- Stiffening ply of the rocker that swings a small wing. The rocker has two parallel film laminates, with one of these plies on each face of each film.
- Measure outward from the rocker's pivot line, and up from its mid-height.
- Films: 1.8 mm wide here, free up to 0.75 mm out, gripped from there to 1.15 mm.
- Spacer block between the laminates: 0.75 to 1.25 mm out, from 0.9 below to 0.4 above.
- Wing holder: a bar 0.55 mm thick between the laminates, above the block, from 0.4 to 0.9 mm up. It starts 0.75 mm out and needs at least 0.3 mm² of bonding face on each side.
- Torque from the wing: 0.55 N·mm, reversing at 330 Hz.
- Low inertia about the pivot is wanted.
- 160 a year.

The wing's torque leaves through two bonded faces 0.55 mm apart, so each carries 0.55 / 0.55 = 1.0 N. I give the ply a nose 0.5 mm high that reaches 1.55 mm from the pivot. The lap is then 0.8 × 0.5 = 0.4 mm², and the glue sees 2.5 MPa.

Below the nose the ply stops at 1.25 mm, flush with the block. Material further out would only add inertia. Its inner edge is straight and 1.8 mm long, so the film is clamped over its full width where it starts to bend.

It runs at least 0.1 mm past the film's end, and there the plies bond straight to each other.

Phenolic laminate of 0.07 mm is light and stiff enough in pairs. The laser cuts it as part of a card that is pressed on to the film.

The model, in CadQuery:

```python
"""Main cheek. A ply of the main rocker, with the nose that is glued to the wing holder."""

import cadquery as cq

PLY = 0.07
BLOCK = 0.5
MAIN_FLEXURE = 1.5
MAIN_WIDTH = 1.8
CHEEK_REACH = 1.55
FORK = 0.5
ROCKER_START, ROCKER_END = MAIN_FLEXURE / 2, MAIN_FLEXURE / 2 + BLOCK

chin = MAIN_WIDTH / 2 - FORK
result = (
    cq.Workplane("XY")
    .polyline([
        (ROCKER_START, -MAIN_WIDTH / 2),
        (ROCKER_END, -MAIN_WIDTH / 2),
        (ROCKER_END, chin),
        (CHEEK_REACH, chin),
        (CHEEK_REACH, MAIN_WIDTH / 2),
        (ROCKER_START, MAIN_WIDTH / 2),
    ])
    .close()
    .extrude(PLY)
)
```
